An electric actuator lifts the wheels of a tug. It is pinned at both ends, and the same pin should serve both.

- Each end is a fork 20 mm wide with 6.1 mm holes.
- The front fork has a 10.6 mm slot and holds a 10 mm lever with a plain bush of 6 mm bore. The lever swings by about 52°.
- The rear fork has an 8.6 mm slot and holds an 8 mm fixed lug with a 6.1 mm hole.
- The actuator pushes or pulls with up to 2,300 N, slowly and a few times a day.
- Fitted and removed from one side, with simple hand tools.
- Dry and dusty; 240 a year.

Bending decides the material. With 1,150 N in each fork cheek and about 5.1 mm from there to the load in the middle, the moment is 5.9 N m. On a 6 mm pin this gives about 280 MPa, more than mild steel stands before it yields. C45 stands it. Shear is only about 41 MPa.

The pin is turned from bar to 5.96 mm, which runs freely in the bush and the fork's holes. A head 10 mm across and 3 mm thick stops it on one side. On the other, a groove 5 mm across and 0.75 mm wide takes an E-clip, which a screwdriver removes.

The groove begins 20.5 mm from the head. This leaves 0.5 mm of end play over the fork, and keeps the weakened section outside the loaded length. The tip has a 0.8 mm chamfer.

The part in FreeCAD (millimetres):

```python
"""Clevis pin."""

import FreeCAD as App
import Part
from FreeCAD import Vector

ROD_D = 20
CLEVIS_PIN_D = 6


def turned(profile):
    """A round piece from its half section (radius, z)."""
    points = [Vector(r, 0, z) for r, z in profile]
    face = Part.Face(Part.makePolygon(points + points[:1]))
    return face.revolve(Vector(0, 0, 0), Vector(0, 0, 1), 360)


def headed_pin(d, grip, head, groove, clip):
    """A pin that runs from under its head, at z = 0, to a groove for an E-clip (DIN 6799)."""
    r, end = d / 2 - 0.02, grip + clip + 2.5
    return turned([(0, -3), (head / 2 - 0.5, -3), (head / 2, -2.5), (head / 2, 0), (r, 0), (r, grip), (groove / 2, grip), (groove / 2, grip + clip),
        (r, grip + clip), (r, end - 0.8), (r - 0.8, end), (0, end)])


CLEVIS_PIN = (CLEVIS_PIN_D, ROD_D + 0.5, 10, 5, 0.75)

pin = headed_pin(*CLEVIS_PIN)

result = pin
Part.show(result)
```
